Part: the hub on which a cart's hanging brake pedal swings. 40 a year.

- The pedal arm is an 8 mm steel plate, welded on at the hub's middle.
- Two plain plastic bushes carry the hub, one pressed in from each end. Each is 22 mm outside and 22 long, under a flange 28 across and 3 thick.
- Two 5 mm lugs hold the pivot bolt. They can be set to suit the hub, but hub, flanges and lugs together have 90 mm along the axis.
- Loads: 2.5 kN across the axis in a panic stop, and 20 N m that tips the pedal sideways when the foot lands off the pad's middle.
- Swing 20°, indoors of the toe board but often damp.

A tube does the whole job. Its outside is 28 mm, the same as the bushes' flanges, so they sit on its full end face. Its bore is 22 to hold them.

The length is 46 mm: two bushes take 44, and 2 mm stay free between them. Their middles are then 24 mm apart, so a tipping foot's 20 N m becomes about 0.8 kN on each bush. The 8 mm plate alone would have no such base. With flanges and lugs the group takes about 63 of the 90 mm.

The stock is 28 x 3.2 tube in mild steel, sawn to length. Its bore is reamed to 22 only after the pedal is welded on, since the weld would pull a finished bore out of round. That leaves a 3 mm wall, plenty for 2.5 kN.

CAD program (CadQuery, mm):

```python
"""Pedal hub."""

import cadquery as cq

PIVOT_D = 28
PIVOT_BORE = 22
PEDAL_HUB = 46

result = (
    cq.Workplane("XY", origin=(0, 0, -PEDAL_HUB / 2))
    .circle(PIVOT_D / 2)
    .circle(PIVOT_BORE / 2)
    .extrude(PEDAL_HUB)
)
```
